Design the part that frees a pluggable optical module from its cage. Axes in mm: x rearward from the cage's front edge, y from the centreline, z up from the heat-sink face.

- Two cage flaps rest against shoulders at x 18.6. A forward stroke of 1.8 must lift them to y ±9.175, the width limit, against 15 N in all.
- The module's nose is 15.4 wide with its top at z 9.6; nothing may pass z 10.1.
- Side channels have floors at y ±8.75, falling to ±8.10 before the shoulders. Notches behind these, z 3.15 to 5.65, run to x 21. The channels start at z 1.5, and from x -10 rearward a cover closes them at z 7.3. Above z 5.8, from x 13.4 to the shoulders, they open inward to y ±6.1. Grooves in the cover there, y ±6.1 to ±7.7 and x 15.9 to 18.6, reach z 7.75.
- Fixed Ø1.3 pivots at x -15.3, z 8.3 limit the stroke.
- Ø1.3 drive studs start at x -11.4, z 7.7 and swing 80° down and forward about the pivots. At the stop each pushes with 38 N.
- Ø1.4 springs, y ±6.9, z 6.55, press rearward at x 18.0, up to 4.4 N each.
- The handle's legs, inner faces y ±8.45, need a detent when shut, in a slit at x -13.9 to -12.7, below z 3.3.
- 100,000 a year.

The channels leave about 0.4 mm beside the body, so this is a sheet part: 0.3 mm half-hard 304 from a progressive die. A bridge passes 0.2 mm over the nose and joins two cheeks, so both arms move together.

Each arm dips to make room for its flap. A 2.2 mm wide tip then runs on through the notch and rises flush with y 9.175. Drawn forward 1.8 mm, its raised part straddles the shoulder and holds the flap out.

The slot round the pivot is 1.4 mm wide with centres 1.7 mm apart, which gives 1.8 mm of travel on a 1.3 mm pin. The studs would move 3.8 mm forward in their swing. The window therefore lets them run free for 2.0 mm before its upright front edge. Between slot and window 0.7 mm remains; 34 N on two sections of 0.7 x 0.3 mm is 80 MPa in shear.

Bent tabs take the springs, and an ear on each can run in a guide above. A bump 0.3 mm high on each cheek enters the handle's slit by 0.2 mm.

Straight arms would not do. At full stroke each spring pushes 2.05 mm inside its arm. These 9 N·mm would bow 27 mm of free strip, 5.6 x 0.3 mm, outward by 1.35 mm; the fitted tips already stand at the width limit, so any play in the ears' guides would let them pass it. The die therefore bows the arms evenly inward by 1.41 mm over that length, so that their ends stand 3° in from the cheeks and the tips point 5.8° in. One bend at the cheeks would not do: the floor would flatten it there, and the springs would still curl the straight strip beyond it outward. Once fitted, the bowed arms lie on the channels' floors. The program draws the slider free, as it leaves the die; the arms' places given above are those in the module.

The model, in CadQuery:

```python
"""Latch slider."""

import cadquery as cq
from math import atan2, cos, degrees, hypot, radians

WIDTH = 18.35
STOP_X = 48.2
SHOULDER_X = STOP_X - 29.6
SIDE = WIDTH / 2
HEAD_TOP = 10.1
CORNER_R = 0.4
SHEET_R = 0.3
PLAY = 0.1
END_PLAY = 0.3
SLIDER_T, SLIDER_R = 0.3, 0.3
BRIDGE_X, BRIDGE_END = -17.3, -10.7
CHEEK_Y, CHEEK_END, CHEEK_LOW, CHEEK_STEP = 8.2, -10.2, 0.9, 8.9
BUMP, BUMP_D, BUMP_H = (-13.1, 2), 0.4, 0.3  # the detent: it stands in the bail's slit
ARM_Y, ARM_LOW, ARM_TOP, JOGGLE_X = 8.95, 1.6, 7.2, -9.5
DIP_X, DIP_END, DIP = 12.5, 17.2, 0.65
LIFTER_X, LIFTER_END, LIFTER_W, LIFTER_Z, LIFTER_Y = 18.8, 20.7, 2.2, 4.4, SIDE - SLIDER_T / 2
ARM_END = SHOULDER_X - END_PLAY
HOLLOW_Y = ARM_Y - DIP
TAB_X, TAB_Y, TAB_W, TAB_ROOT = ARM_END - SLIDER_T / 2, 6.3, 1.3, 17.4  # spring tab
KEEPER_W, KEEPER_TOP = 1.2, 7.65  # the tab rises into a groove of the cover, so a snag can't splay the arm
BOW_X, BOW_R, BOW_FLATS = JOGGLE_X + ARM_Y - CHEEK_Y, 258, 5  # the free arms bow inward, 1.41 in 27, against the springs' push; flats follow the curve to 0.01
ARM_PATH = [(CHEEK_END, CHEEK_Y), (JOGGLE_X, CHEEK_Y), *[(BOW_X + n * (DIP_X - BOW_X) / BOW_FLATS, ARM_Y) for n in range(BOW_FLATS)],
            (DIP_X, ARM_Y), (DIP_END, HOLLOW_Y)]  # as fitted
LIFTER_PATH = ARM_PATH + [(LIFTER_X, HOLLOW_Y), (LIFTER_X + LIFTER_Y - HOLLOW_Y, LIFTER_Y), (LIFTER_END, LIFTER_Y)]
TAB_PATH = ARM_PATH + [(TAB_X, HOLLOW_Y), (TAB_X, TAB_Y)]
BRIDGE_PATH = [(0, HEAD_TOP - SLIDER_T / 2), (CHEEK_Y, HEAD_TOP - SLIDER_T / 2), (CHEEK_Y, CHEEK_STEP)]
CHEEK = [(BRIDGE_X, 2.2, SHEET_R), (-14.5, CHEEK_LOW, SHEET_R), (CHEEK_END, CHEEK_LOW, SHEET_R)]
PIVOT, DRIVE = (-15.3, 8.3), (-11.4, 7.7)
STUD_D = 1.3
EYE_D = STUD_D + PLAY
SWING, STROKE = 80, 1.8
CRANK = hypot(DRIVE[0] - PIVOT[0], DRIVE[1] - PIVOT[1])
CRANK_ANGLE = degrees(atan2(PIVOT[1] - DRIVE[1], DRIVE[0] - PIVOT[0])) + SWING
CAM_X, CAM_LOW, CAM_H = PIVOT[0] + CRANK * cos(radians(CRANK_ANGLE)) + STROKE - STUD_D / 2, PIVOT[1] - CRANK - EYE_D / 2 - PLAY, 1.9
STUD_ROOM, CAM_R, CAM_TOP_R = STUD_D / 2 + PLAY, 2.6, 0.55
CAM = [(CAM_X, CAM_LOW, CORNER_R), (CAM_X, CAM_LOW + CAM_H, CORNER_R), (DRIVE[0] - STUD_ROOM, DRIVE[1], CORNER_R),
       (DRIVE[0] - STUD_ROOM, DRIVE[1] + STUD_ROOM, CAM_TOP_R), (DRIVE[0] + STUD_ROOM, DRIVE[1] + STUD_ROOM, CAM_TOP_R), (DRIVE[0] + STUD_ROOM, CAM_LOW, CAM_R)]
PIVOT_SLOT = (PIVOT[0] + PLAY / 2, PIVOT[0] + STROKE - PLAY / 2)  # its ends stop the slider


def shape(corners):
    """A polygon of corners (u, v) or (u, v, radius)."""
    sketch = cq.Sketch().polygon([c[:2] for c in corners + corners[:1]])
    for u, v, r in (c for c in corners if len(c) == 3):
        sketch = sketch.reset().vertices(cq.NearestToPointSelector((u, v, 0))).fillet(r)
    return sketch.reset()


def strip(path, t, r):
    """The edge of a strip of thickness t, bent along path with the inside radius r."""
    points = [cq.Vector(*p) for p in path]
    normals = [cq.Vector(a.y - b.y, b.x - a.x).normalized() for a, b in zip(points, points[1:])]
    left, right = [], []
    for p, m, n in zip(points, normals[:1] + normals, normals + normals[-1:]):
        offset = (m + n) * (t / 2 / (1 + m.dot(n)))
        turn = m.cross(n).z
        for side, corners in ((1, left), (-1, right)):
            q = p + offset * side
            if abs(turn) < 0.05:  # an end of the strip, or a slight bend of the bow
                corners.append((q.x, q.y))
            else:
                corners.append((q.x, q.y, r if turn * side > 0 else r + t))
    return shape(left + right[::-1])


def bowed(path):
    """An arm's path as it leaves the die: curved inward up to the dip's end, straight beyond."""
    points = []
    for x, y in path:
        bow = min(max(x - BOW_X, 0), DIP_END - BOW_X)
        angle, radius, rest = bow / BOW_R, BOW_R + y - ARM_Y, x - BOW_X - bow
        cosine, sine = cos(angle), cos(radians(90) - angle)
        points.append((BOW_X + radius * sine + rest * cosine, ARM_Y - BOW_R + radius * cosine - rest * sine))
    return points


lifter_low = LIFTER_Z - LIFTER_W / 2

# Half of the bridge and one cheek
slider = (
    cq.Workplane("YZ", origin=(BRIDGE_X, 0, 0))
    .placeSketch(strip(BRIDGE_PATH, SLIDER_T, SLIDER_R))
    .extrude(BRIDGE_END - BRIDGE_X)
)
cheek = (
    cq.Workplane("XZ", origin=(0, CHEEK_Y, 0))
    .placeSketch(shape(CHEEK + [(CHEEK_END, CHEEK_STEP, SHEET_R), (BRIDGE_X, CHEEK_STEP)]))
    .extrude(SLIDER_T / 2, both=True)
)
slider = slider.union(cheek)

# Arm with its hollow for the cage's flap, the lifter that frees the flap, and the spring's tab with its keeper
for path, z, width in ((ARM_PATH + [(TAB_ROOT, HOLLOW_Y)], ARM_LOW, ARM_TOP - ARM_LOW),
                       (ARM_PATH + [(ARM_END, HOLLOW_Y)], ARM_LOW, lifter_low - ARM_LOW),
                       (LIFTER_PATH, lifter_low, LIFTER_W), (TAB_PATH, ARM_TOP - TAB_W, TAB_W)):
    slider = slider.union(
        cq.Workplane("XY", origin=(0, 0, z)).placeSketch(strip(bowed(path), SLIDER_T, SLIDER_R)).extrude(width)
    )
keeper = (
    cq.Workplane("XY", origin=(0, 0, ARM_TOP))
    .placeSketch(strip(bowed([(TAB_X, TAB_Y + KEEPER_W), (TAB_X, TAB_Y)]), SLIDER_T, SLIDER_R))
    .extrude(KEEPER_TOP - ARM_TOP)
)
slider = slider.union(keeper)

# Slot for the pivot and window for the drive pin
slot = (
    cq.Workplane("XZ")
    .center(sum(PIVOT_SLOT) / 2, PIVOT[1])
    .slot2D(PIVOT_SLOT[1] - PIVOT_SLOT[0] + EYE_D, EYE_D)
    .extrude(-SIDE)
)
window = cq.Workplane("XZ").placeSketch(shape(CAM)).extrude(-SIDE)
slider = slider.cut(slot).cut(window)

# Bump of the detent, pressed outward
bump = cq.Workplane(
    obj=cq.Solid.makeCone(
        BUMP_D / 2 + BUMP_H,
        BUMP_D / 2,
        BUMP_H,
        cq.Vector(BUMP[0], CHEEK_Y + SLIDER_T / 2, BUMP[1]),
        cq.Vector(0, 1, 0),
    )
)
slider = slider.union(bump).cut(bump.translate((0, -SLIDER_T, 0)))

result = slider.mirror("XZ", union=True)
```
